- Two status lights shine through the front cover of a driverless vehicle, one at each corner. This part fills the opening and spreads the light: 400 a year.
- Opening: 102.6 mm along the wall and 12.4 mm high, in painted steel sheet 1.5 mm thick.
- The wall is bent to an outer radius of 170 mm. At one end of the opening, the last 19 mm run on straight; left and right are mirrored.
- Behind it sits an LED bar with a flat face, 70 × 12 mm. It needs a flat seat about 14 mm inside the wall's outer face.
- It should look dark when off, sit about flush, and not fall out or be pushed in from outside without breaking its bond.
- Indoor use, with knocks and wiping.

I cut the lens from 12 mm smoked acrylic sheet with the laser and let the cut edge be the visible face. The sheet's thickness gives the height, with 0.4 mm to spare in the opening, and the laser draws the curve, so no mould is needed. The cut edge comes off the laser glossy, but under stress: wiped with alcohol, it would craze. So I have the lenses annealed before gluing, 4 hours at 80 °C, and cooled slowly.

The 0.4 mm holds only for a sheet of true thickness. Extruded 12 mm sheet may measure up to 12.6 mm and cast sheet 13.6 mm, which don't go in, and paint can take 0.2 mm of the opening. So I have the sheet picked with a gauge, at 12.1 mm or less, which leaves 0.1 mm even then. About one square metre makes the year's 400.

The front is an arc of 170 mm radius, 99 mm across. Behind the wall the lens widens to 110 mm. These ears overlap the opening by about 5 mm at each end, carry the glue and keep the lens from coming out forwards. They stand 0.1 mm off the curved wall, but 1.2 to 1.8 mm off it at the end where it runs straight. The glue must fill that gap: an elastic, neutral-curing one such as MS polymer, which doesn't attack acrylic.

The back is flat, 14 mm behind the face's crown, so the LED bar is simply glued on. With the back left as cut, though, the lens would be clear and wouldn't spread the light. So I have the back sanded matt before annealing, and the bar glued only at its two ends, since glue would make the matt surface clear again.

I keep one radius over the whole face. The same lens then fits left and right. The price is that it lies about 1 mm below the paint where the wall runs straight.

CAD program (build123d, mm):

```python
"""Light lens. z = 0 is its lower face, y = 0 the cover's outside.
Once cut, its flat back is sanded matt; then it is annealed, 4 hours at 80 degrees C, and cooled slowly.
The LED bar is glued to the back only at the bar's two ends."""

from build123d import *

CORNER_R = 170
COVER_T = 1.5
LIGHT_W = 102
LIGHT_H = 12  # the sheet's thickness, picked at 12.1 or less

with BuildPart() as lens:
    with BuildSketch():
        with Locations((0, CORNER_R)):
            Circle(CORNER_R)
        Rectangle(LIGHT_W - 3, 28, mode=Mode.INTERSECT)
    extrude(amount=LIGHT_H)
    with BuildSketch():  # ears behind the cover; elastic glue fills the gap between
        with Locations((0, CORNER_R)):
            Circle(CORNER_R - COVER_T - 0.1)
        Rectangle(LIGHT_W + 8, 28, mode=Mode.INTERSECT)
    extrude(amount=LIGHT_H)

result = lens.part
```
